A robot vacuum's top is a flat deck, covered behind by a lift-off lid and in front by this fixed panel. Distances are from the robot's centre; heights from the deck.
- Lid: radius 156, top at 2.5, straight front edge 66.75 ahead. The panel continues its outline and leaves a 0.5 seam.
- Turret: 88 across, centred 67 ahead.
- Three keys, 8 across, 123 ahead and 17 apart, tops at 2.6.
- Bumper lip: radius 159.6 about a point 1 ahead; it moves back by 4.
- The deck has three cups, 6.2 across and 7 deep, at 141 ahead on the centre line and at 88 ahead, 110 to each side. Each has a 2.9 hole in its 2 mm floor, open from below.
- No fastener may show. The deck carries any load from above.
- Indoor use; 50,000 a year.

The deck backs the panel nearly everywhere, so it only has to look right and stay put. Injection-moulded ABS does that, with the colour in the plastic.

It is a 2.5 mm plate, flush with the lid. Its 156 mm radius leaves 4.6 mm to the bumper's lip at the nose, so 0.6 remains when the bumper is pushed in. The straight edge lies 67.25 ahead for the 0.5 seam, and the cut-out round the turret leaves 0.3. The key holes are 8.4 across, which gives each key 0.2 all round.

Three bosses, 5.6 across at the tip and 7 long, hang into the deck's cups. They locate the panel and take thread-forming 2.6 mm screws from below, so nothing shows on top. A 0.4 mm chamfer runs round the outline's upper edge.

The model, in build123d:

```python
"""Front panel. Ahead is -x; z is measured from the floor, and the deck lies at z = 82."""

import math
from build123d import *

DRAFT = 0.6  # degrees, on moulded faces over 3 high
THIN = 2
THICK = 3
PILOT = 2.1
BOSS = 5.6
PILOT_DEPTH = 7.2
SIDES = (-1, 1)  # left, right


def both(*points):
    """Each point on the left and on the right."""
    return [(x, side * y) for x, y in points for side in SIDES]


DECK_Z = 82
TOP_Z = 84.5
LID_R = 156
SEAM = 0.5
TURRET = (-67, 0)
RING_R = 44
KEY_X = -123
KEY_PITCH = 17
KEY_D = 8
KEYS = [(KEY_X, k * KEY_PITCH) for k in (-1, 0, 1)]
PANEL_SCREWS = [(-141, 0)] + both((-88, 110))
CUP_Z = 73


def disc(r, *places):
    with BuildSketch() as sketch:
        with Locations(*(places or [(0, 0)])):
            Circle(r)
    return sketch.sketch


def outline(points, r=0, inset=0):
    """A polygon with corners of radius r, drawn in by inset."""
    if sum(a[0] * b[1] - a[1] * b[0] for a, b in zip(points, [*points[1:], points[0]])) < 0:
        points = points[::-1]
    with BuildSketch() as sketch:
        Polygon(*points, align=None)
        if inset:
            offset(amount=-inset, kind=Kind.INTERSECTION)
        if r:
            fillet(sketch.vertices(), r)
    return sketch.sketch


def block(x0, x1, y0, y1, r=0, inset=0):
    x0, x1, y0, y1 = min(x0, x1) + inset, max(x0, x1) - inset, min(y0, y1) + inset, max(y0, y1) - inset
    return outline([(x0, y0), (x1, y0), (x1, y1), (x0, y1)], r)


def merged(*sketches, less=(), within=None):
    with BuildSketch() as sketch:
        for item in sketches:
            add(item)
        for item in less:
            add(item, mode=Mode.SUBTRACT)
        if within:
            add(within, mode=Mode.INTERSECT)
    return sketch.sketch


def drafted(sketch, z0, z1, draft=None):
    """The sketch at z0, drawn to z1 and narrowing on the way."""
    draft = DRAFT * (abs(z1 - z0) > 3.01) if draft is None else draft
    solids = [Solid.extrude(Pos(0, 0, z0) * face, (0, 0, z1 - z0)) for face in sketch.faces()]
    sides = lambda solid: [face for face in solid.faces() if abs(face.normal_at().Z) < 0.5]
    return Compound([solid.draft(sides(solid), Plane((0, 0, z0), z_dir=(0, 0, z1 - z0)), draft) if draft else solid for solid in solids])


def pad(sketch, z0, z1, draft=None, mode=Mode.ADD):
    add(drafted(sketch, z0, z1, draft).solids(), mode=mode)


def pocket(sketch, z0, z1, draft=None):
    pad(sketch, z0, z1, draft, Mode.SUBTRACT)


def bore(d, z0, z1, *places):
    pocket(disc(d / 2, *places), z0, z1, 0)


def pilots(mouth, floor, *places):
    pocket(disc(PILOT / 2 + 0.03, *places), mouth, floor)


def posts(places, foot, top, depth=PILOT_DEPTH):
    """Screw bosses with their pilot holes; tall ones are cored from the foot."""
    way = math.copysign(1, top - foot)
    tall = abs(top - foot) > 16
    pad(disc(BOSS / 2 + 0.01 * abs(top - foot), *places), foot, top)
    pilots(top, top - way * (depth + 2 if tall else max(depth, abs(top - foot))), *places)
    if tall:
        pocket(disc(1.8, *places), foot - way * THICK, top - way * (depth + 2))


def top_plate(x0, x1):
    return merged(disc(LID_R), less=[disc(RING_R + 0.3, TURRET)], within=block(x0, x1, -200, 200))


with BuildPart() as part:
    pad(top_plate(-200, TURRET[0] - SEAM / 2), DECK_Z, TOP_Z)
    chamfer(part.edges().group_by(Axis.Z)[-1], 0.4)
    bore(KEY_D + 0.4, DECK_Z, TOP_Z, *KEYS)
    posts(PANEL_SCREWS, DECK_Z, CUP_Z + THIN)

result = part.part
```
